A 20 g camera box tilts through 55° between two posts; a small servo drives one side, and this part is the free pivot on the other. The box's side is 3 mm thick with a 5.3 mm hole, and hangs 2 mm from a post 12 mm thick that has a 3.1 mm hole on the same axis. The pivot is put in from inside the box, which is 26 mm wide, and must keep the side from slipping off. It runs dry for years, and one is needed a year.

The load is a fraction of a newton, so wear and easy removal matter more than strength. Free-cutting brass runs dry against plywood and takes a clean thread.

The bush is a sleeve of 5 mm diameter with a 10 mm head, 9 mm long in all. An M3 screw through the post pulls the sleeve's end against the post, and the bush stays still while the box turns on it. The thread runs the whole length, so a 20 mm screw has 8 mm of grip behind the 12 mm post.

The sleeve is 6 mm long: 2 mm for the gap, 3 mm for the box's side and 1 mm of play. The box therefore stays free as long as the sleeve's end doesn't sink into the post. That end is a ring of 3.4 to 4.4 mm diameter, or 6 mm², and plywood crushes at roughly 10 N/mm², so at some 60 N. The usual 0.5 Nm for an M3 screw would pull with about 800 N, sink the sleeve and use up the play. So the screw is tightened only until the sleeve touches the post firmly, about 0.02 Nm or a pull of some 30 N, and thread locker keeps it there. The 0.3 mm of play in the hole forgives a small misalignment with the servo's axis.

It is turned, drilled and tapped from bar.

The part in CadQuery (millimetres):

```python
"""Tilt bush."""

import cadquery as cq

EDGE = 0.3
SMALL_EDGE = 0.2
THIN_PLY = 3
BUSH_D, BUSH_GAP = 5, 2  # the camera box's idle pivot

bore = 3
length = BUSH_GAP + THIN_PLY + 1

head = (
    cq.Workplane("XY", origin=(0, 0, length))
    .circle(10 / 2)
    .extrude(3)
    .edges("%CIRCLE")
    .chamfer(EDGE)
)

result = (
    cq.Workplane("XY")
    .circle(BUSH_D / 2)
    .extrude(length)
    .faces("<Z")
    .edges()
    .chamfer(EDGE)
    .union(head)
    .faces(">Z")
    .workplane()
    .hole(bore)
    # both mouths of the bore
    .edges(cq.selectors.RadiusNthSelector(0))
    .chamfer(SMALL_EDGE)
)
```
